Hold an inspection camera under a crossbar so that it never needs aiming again. The bar is 40 mm square aluminium with a vertical reamed hole of 20 mm. The camera weighs 0.45 kg and grips whatever carries it in a 20 mm clamp bore, 20 mm deep, whose floor lies 270 mm below the bar's middle. The camera's centre of mass is some 25 mm lower still. Up to 150 mm above the bar's middle is free. Robots start and stop nearby, so the first natural frequency should stay above 50 Hz. Dry indoor air; 240 a year.

Bar and camera both take 20 mm, so a round rod needs no brackets. It is C45 steel, faced and chamfered on the lathe, ground to size without centres, and blackened against rust.

Where the bar grips it, the rod is ground to 20.04 mm. It presses into the reamed hole over the bar's full 40 mm, with no screw to work loose and let the camera turn. The 0.5 mm chamfers lead its ends into bar and camera.

A rod of 20.04 mm from end to end would be wrong at both ends. It would be 0.04 mm too thick to slip into the camera's 20 mm clamp bore. And its top 110 mm would have to be forced right through the bar before the rod is seated, which can score the aluminium and weaken the grip. So the lowest 25 mm and the top 108 mm are ground down to 19.98 mm in a second pass, against a stop, and slip in with 0.02 mm to spare. The rod goes in from below, and a taper 2 mm long, which ends up just above the bar, leads the thicker stretch into the hole.

Over the 275 mm from the bar to the camera's centre of mass, the rod has a stiffness of 3EI/L³ = 233 N/mm. With the camera and part of its own mass, 0.6 kg, it swings at about 100 Hz, twice what is asked. The rod is 400 mm long, and its upper end stands 130 mm above the bar's middle.

CAD program (CadQuery, mm):

```python
"""Camera rod."""

import cadquery as cq

PRESS, SLIP = 0.04, 0.02  # on diameter: over the bar's reamed hole, and under it and the camera's bore
LEAD = 2  # the taper that leads the press fit in, just above the bar
EDGE = 0.5
THICK, THIN = (20 + PRESS) / 2, (20 - SLIP) / 2
# r and z from the bar's middle: thin in the camera and above the bar, thick between them
CAMERA_ROD = [(0, -270), (THIN - EDGE, -270), (THIN, EDGE - 270), (THIN, -245), (THICK, -245), (THICK, 20), (THIN, 20 + LEAD), (THIN, 130 - EDGE), (THIN - EDGE, 130), (0, 130)]

result = cq.Workplane("XZ").polyline(CAMERA_ROD).close().revolve(360, (0, 0, 0), (0, 1, 0))
```
